Needed: the link between a sliding bracket on an exoskeleton's thigh and the cuff behind the patient's leg.

Measure X inward from the thigh's face and Y up the leg from the bracket's middle, in mm.

- Bracket: a flat foot, 32 high and 26 deep, facing rearward, with M5 threads at X 6 and 20, Y ±9
- Cuff shell: 3 mm sheet, fixed by four M5 screws at X 84 and 120, Y 30 and 44, from the front
- The thigh pushes the cuff rearward with 450 N at (102, −3), which pulls this piece off the bracket
- When the knee bends fully, a clamp on the calf comes up beneath: keep everything beyond X 70 and below Y 15 free
- Both legs use the same piece, 200 a year

The straight line from bracket to cuff would cross the calf clamp's path. The arm therefore starts level, climbs at about 45°, and runs on level between Y 24 and 50, 9 mm above the space to be kept free.

The load acts across the plate, so thickness counts. The weakest section is at the outer pair of bracket screws, where two 5.5 mm holes leave 21 mm of the 32 mm width. With 10 mm of thickness that gives 450 × 82 / (21 × 100 / 6) = 105 MPa, well within 7075. The raised part also twists, with 450 N × 40 mm = 18 N m, and keeps a width of 26 mm for it.

It is a flat profile, milled from plate, with 10 mm radii where it changes direction. It has no hand, so one piece fits both legs turned over. The cuff's holes are threaded, so no nuts lie behind the plate.

The model, in build123d:

```python
"""Cuff arm."""

import math
from functools import cache
from build123d import *

CLEAR = {3: 3.4, 4: 4.5, 5: 5.5, 6: 6.6, 8: 9}
CUFF_POSTS = [(-6, -144), (4, -144)]  # where the bracket is held on the thigh, 144 above the knee's axis
THIGH_CUFF = dict(at=(-7, 141, -102), half=88, back=35, rear=-76, front=87, high=120, straps=68)
THIGH_CUFF["screws"] = [(x, y) for y in (33, 47) for x in (-18, 18)]
BRACKET_W = 32
CUFF_ARM_T, CUFF_ARM_RISE, CUFF_ARM_SCREWS = 10, (24, 50), [(u, y) for u in (6, 20) for y in (-9, 9)]  # inward, and up from the bracket's middle
ON_END = (Align.CENTER, Align.CENTER, Align.MIN)
CUT = Mode.SUBTRACT


def boss(d, z0, z1, at=((0, 0),), mode=Mode.ADD):
    with Locations(*[(x, y, min(z0, z1)) for x, y in at]):
        Cylinder(d / 2, abs(z1 - z0), align=ON_END, mode=mode)


def bore(d, z0, z1, at=((0, 0),)):
    boss(d, z0, z1, at, CUT)


def corner(before, at, after):
    """Where the arc of the corner (x, y, r) starts and ends, its centre, and how far it turns to the left."""
    a, b, c = (Vector(*p[:2]) for p in (before, at, after))
    u, v = (b - a).normalized(), (c - b).normalized()
    turn = math.atan2(u.cross(v).Z, u.dot(v))
    reach = at[2] * math.tan(abs(turn) / 2)
    return b - u * reach, b + v * reach, b - u * reach + Vector(-u.Y, u.X) * math.copysign(at[2], turn), turn


def outline(points):
    """A face with straight sides; a point (x, y, r) is a rounded corner."""
    arcs = [corner(points[k - 1], p, points[(k + 1) % len(points)]) if len(p) > 2 else (Vector(*p), Vector(*p), None, 0) for k, p in enumerate(points)]
    edges = []
    for (_, last, _, _), (start, end, centre, _) in zip(arcs[-1:] + arcs, arcs):
        if (start - last).length > 1e-6:
            edges.append(Edge.make_line(last, start))
        if centre is not None:
            edges.append(Edge.make_three_point_arc(start, centre + ((start + end) / 2 - centre).normalized() * (start - centre).length, end))
    face = Face(Wire(edges))
    return face if face.normal_at().Z > 0 else -face


def layer(sketch, z0, z1, mode=Mode.ADD, plane=Plane.XY):
    """Extrudes a sketch between two heights."""
    extrude([f.moved(Location(plane.offset(z0))) for f in sketch.faces()], amount=z1 - z0, dir=plane.z_dir, mode=mode)


BRACKET_Y = -CUFF_POSTS[1][1]
SHELL_SCREWS = [(x - THIGH_CUFF["at"][2], THIGH_CUFF["at"][1] + y - BRACKET_Y) for x, y in THIGH_CUFF["screws"]]  # on the cuff arm


@cache
def make_cuff_arm():
    """X is inward from the thigh's face; it rises away from the knee, so that the calf's clamp passes under it."""
    half, (y0, y1), end = BRACKET_W / 2, CUFF_ARM_RISE, max(SHELL_SCREWS)[0] + 7
    with BuildPart() as p:
        layer(outline([(0, -half, 2), (28, -half, 10), (66, y0, 10), (end, y0, 4), (end, y1, 4), (54, y1, 10), (20, half, 10), (0, half, 2)]), -CUFF_ARM_T / 2, CUFF_ARM_T / 2)
        bore(CLEAR[5], -CUFF_ARM_T, CUFF_ARM_T, CUFF_ARM_SCREWS)
        bore(5, -CUFF_ARM_T, CUFF_ARM_T, SHELL_SCREWS)
    return p.part


result = make_cuff_arm()
```
